At the front of a mobile robot, a tray carries two power packs on top and a caster below. It is screwed to the chassis wall and needs bracing in the corner above it, once near each end. Four braces a year.

Measure x forward from the wall and z up from the tray.

- Wall: clearance holes for M6 at z = 22 and 57.
- Tray: clearance holes for M6 at x = 23 and 43. Its own wall screws lie at z = -7.5.
- A pack's end face is parallel to the brace, 19 mm from its middle plane.
- The pack's outlet is at x = 49, z = 36. Its plug, 24 mm across, sticks out past the brace and must be pulled by hand.
- An upright starts at x = 70.
- The caster pushes the tray up with as much as 800 N, up to 147 mm from the wall.

The plug decides the outline. A plain triangle would be only 15 mm high above the outer tray screw, too low for its thread. The plate is higher there, so its sloping edge would cross the plug and has a scallop of 17 mm radius round it. That leaves 5 mm about the plug, which lets it pass but is too narrow for a fingertip. Finger and thumb have to grip it from its open side instead, one above the sloping edge and the other from below, between brace and upright, as the plug reaches x = 61 and leaves only 9 mm beside it. As drawn, this need is missed: brace and upright are 15 mm apart, and most fingertips are 16 to 20 mm wide. The plate must end at x = 50 instead of 55. That opens the gap to 20 mm and still leaves 4 mm of metal in front of the outer tray screw.

What remains is a plate 55 mm long and 70 mm high, cut by laser from 6061-T6. The 12.7 mm thickness comes from the fastening: M6 threads go straight into the plate's edges and keep 3.3 mm of metal on each side. No bent flanges or welds are needed. The threads are 12 mm deep, and the holes from the two edges do not meet.

The caster's 800 N makes 118 N m at the wall, or 59 for each brace. Over the 64 mm between the tray's wall screws and the upper brace screw, that is about 910 N. Between scallop and wall the plate is 32 mm wide and sees about 9 MPa.

CAD program (build123d, mm):

```python
"""Tray gusset. X and Y are the robot's x and z."""

from functools import cache
from types import SimpleNamespace as Sizes
from build123d import *

BOX = Sizes(x=225, y=185, floor=155, top=367, wall=10, sheet=5, cover=3, skirt=122, reach=260)
TRAY_GUSSET = Sizes(y=134, t=12.7, reach=55, height=70, wall_bolts=(22, 57), tray_bolts=(23, 43), scallop=17)  # from the corner of wall and tray; it is cut away round the pack's outlet
PACK_X = 308
OUTLET = Sizes(x=34, z=36, d=20, depth=10, plug=36)  # the packs' round sockets, and the length of their plugs
SCREWS = {2: (0.4, 3.8, 1.5, 2.4, 4.3), 3: (0.5, 5.5, 2.5, 3.4, 6), 4: (0.7, 7, 3, 4.5, 7.6), 5: (0.8, 8.5, 4, 5.5, 9.5), 6: (1, 10, 5, 6.6, 11), 8: (1.25, 13, 6, 9, 14)}


def facing(origin, z, x=None):
    """The place at origin whose Z points along z."""
    return Location(Plane(origin, x_dir=x or ((0, 1, 0) if abs(Vector(z).normalized().X) > 0.9 else Vector(0, 1, 0).cross(Vector(z)) if abs(Vector(z).normalized().Y) < 0.9 else (1, 0, 0)), z_dir=z))


def up(z, spots=((0, 0),)):
    return [Pos(x, y, z) for x, y in spots]


def turn(profile, mode=Mode.ADD, at=Location()):
    """Revolves corners (diameter, z[, chamfer]) about Z."""
    corners, points = [Vector(c[0] / 2, c[1]) for c in profile], []
    for k, (corner, given) in enumerate(zip(corners, profile)):
        beside = (corners[k - 1], corners[(k + 1) % len(corners)])
        points += [corner + (other - corner).normalized() * given[2] for other in beside] if len(given) > 2 else [corner]
    with BuildSketch(Plane(at * Rot(90, 0, 0))) as section:
        Polygon(*points, align=None)
    revolve(section.sketch, Axis(at), mode=mode)


def slab(points, z0, z1, mode=Mode.ADD, corner=0, at=Location()):
    with BuildSketch(Plane(at * Pos(0, 0, z0))) as plan:
        Polygon(*points, align=None)
        if corner:
            fillet(plan.vertices(), corner)
    extrude(plan.sketch, z1 - z0, dir=Plane(at).z_dir, mode=mode)


@cache
def cutter(profile):
    with BuildPart() as tool:
        turn(profile)
    return tool.part


def sink(places, *steps, point=False, mode=Mode.SUBTRACT):
    """Holes along -Z of each place, in steps (diameter, depth); point: the last ends in a drill's cone."""
    profile, last = [(0, 0)], 0
    for d, depth in steps:
        profile, last = profile + [(d, -last), (d, -depth)], depth
    with Locations(*places):
        add(cutter((*profile, (0, -last - point * 0.3 * steps[-1][0]))), mode=mode)


def tap(places, m, depth, blind=True):
    """Tapped holes; a blind one is drilled three pitches deeper."""
    pitch = SCREWS[m][0]
    sink(places, (m, depth), *([(m - pitch, depth + 3 * pitch)] if blind else []), point=blind)


g = TRAY_GUSSET
with BuildPart() as gusset:
    slab([(0, 0), (g.reach, 0), (g.reach, OUTLET.z - g.scallop + 3), (18, g.height), (0, g.height)], 0, g.t)
    sink(up(g.t, [(PACK_X - OUTLET.x - BOX.x, OUTLET.z)]), (2 * g.scallop, g.t))
    tap([facing((0, z, g.t / 2), (-1, 0, 0)) for z in g.wall_bolts] + [facing((x, 0, g.t / 2), (0, -1, 0)) for x in g.tray_bolts], 6, 12)

result = gusset.part
```
